A 4 kg wall fan hangs from a fixed bracket by this part, which sits on the back of the fan's housing. The user lifts the fan on overhead without seeing the bracket.

Datum: middle of the bracket's ledge; x across, y up.

- The bracket's tongue rises 12 mm from the ledge, 44 mm wide at its foot and 32 mm at its tip, 2 mm thick.
- Gap between wall and housing: 8 mm. The ledge is 7 mm deep between the bracket's back plate and the tongue.
- A pocket in the housing's back takes the tongue: 59 mm wide, from y −26.5 to +14.5, 4 mm deep.
- Housing bosses for 3.5 mm tapping screws at x ±38, y −28 and +12.
- Worst load, four times the weight: 160 N down and 253 N away from the wall. It may bend slightly but must not let go.
- It should find the tongue from at least 10 mm off centre.
- Dry rooms; 30,000 a year.

Blind hanging decides the shape: a window that guides the tongue to the middle. It is 66 mm wide below and narrows to 45.4 mm at the ledge, where the 44 mm foot ends with 0.7 mm of play each side. The whole tongue must pass through before the fan can drop, so the foot and not the 32 mm tip sets the reach: (66 − 44) / 2 = 11 mm to either side, where 10 mm is asked. A 58 mm window would reach only 7 mm, 3 mm short. The housing's pocket must take the tongue just as far off centre, and at 59 mm wide it stops the tongue at 7.5 mm. I therefore ask the housing's designer to widen the pocket to 67 mm; until that is done, the 10 mm isn't met. The window's height of 26 mm lets the 12 mm tongue pass with room to spare.

I stamp it flat from 2 mm galvanised DX51D, 92 by 56 mm, with four 4 mm screw holes. One press tool makes it, with no bends.

The 20 mm strip above the window takes the outward pull. At worst the tongue bears at the sides of its tip, 22 mm from the screws: 126 N × 22 mm / 13.3 mm³ = 208 MPa. That may leave a small set at four times the weight, but it is below the steel's 270 MPa tensile strength.

The part in CadQuery (millimetres):

```python
"""Hanger. The middle of the bracket's ledge, the brief's datum, lies at x = 0, y = 211."""

import cadquery as cq

MOUNT_T = 2
HANGER_W, HANGER_H, HANGER_Y, HANGER_PITCH = 92, 56, 203, (76, 40)
HOOK_W = 44
HOOK_H = 12
HOOK_Y = 211
WINDOW_W = 66  # passes the hook's foot up to 11 mm off centre
WINDOW_H = 26

WINDOW_SIDE = [(WINDOW_W / 2, HOOK_Y - WINDOW_H), (WINDOW_W / 2, HOOK_Y - HOOK_H), (HOOK_W / 2 + 0.7, HOOK_Y)]  # its flanks lead the hook to the middle
HANGER_WINDOW = [*WINDOW_SIDE, *[(-x, y) for x, y in WINDOW_SIDE[::-1]]]

window = (
    cq.Workplane("XY")
    .polyline(HANGER_WINDOW)
    .close()
    .extrude(MOUNT_T)
    .edges("|Z and (not >Y)")
    .fillet(2)
    .edges("|Z and >Y")
    .fillet(1)
)

hanger = (
    cq.Workplane("XY", origin=(0, HANGER_Y, 0))
    .rect(HANGER_W, HANGER_H)
    .extrude(MOUNT_T)
    .edges("|Z")
    .fillet(6)
    .faces(">Z")
    .workplane(origin=(0, HANGER_Y, MOUNT_T))
    .rarray(*HANGER_PITCH, 2, 2)
    .hole(4)
    .cut(window)
)

result = hanger
```
